A plastic collar on a telescopic pole ends the pole's travel when it meets a stop. This pin fixes the collar to the pole.

Across the pole's thickness, from its middle plane:
- pole faces at ±10 mm, walls 1.2 mm thick, with 4.0 mm holes through both;
- acetal collar round the pole, its outer faces at about ±11.4 mm, with 4.1 mm holes;
- outer tube's bore at ±11.8 mm, which the pin must never scrape.

The pole can shift 0.3 mm to either side in the tube. The stop takes 315 N when the whole case is jerked up by its handle. The pin goes in once and must stay without any other part. Outdoor use; 2,400 a year.

A plain solid pin is enough: 4.1 mm across and 22.6 mm long, turned and parted off from stainless bar. In the pole's 4.0 mm holes it is a 0.1 mm press, which holds it for good.

The length is the one delicate size. The pin stands 1.3 mm out of each side of the pole, nearly through the collar's wall, and ends about 0.1 mm under its surface. So the collar touches the tube before the pin can.

Under 315 N the two shear planes see 315 / (2 × 13.2) = 12 MPa. The collar is the weaker partner: about 9.5 mm² of acetal carries the load at 33 MPa, roughly half its yield. A solid pin bears on the full thickness of the thin pole walls, where a slotted spring pin would have a gap.

Both ends have a 0.2 mm chamfer to start them in the holes.

The model, in FreeCAD:

```python
"""Collar pin, along Z from one of its ends; the pole's middle plane lies at Z = 11.3."""

import FreeCAD as App
import Part
from FreeCAD import Vector

PIN_D = 4
CROSS_PIN_D, CROSS_PIN_EDGE, COLLAR_PIN_L = PIN_D + 0.1, 0.2, 22.6  # solid, so that they bear on the whole of the poles' walls


def turned(profile):
    """A piece of revolution about Z, from corners (r, z)."""
    points = [Vector(r, 0, z) for r, z in profile]
    face = Part.Face(Part.makePolygon(points + points[:1]))
    return face.revolve(Vector(0, 0, 0), Vector(0, 0, 1), 360)


length = COLLAR_PIN_L

r, edge = CROSS_PIN_D / 2, CROSS_PIN_EDGE

result = turned([(0, 0), (r - edge, 0), (r, edge), (r, length - edge), (r - edge, length), (0, length)])
Part.show(result)
```
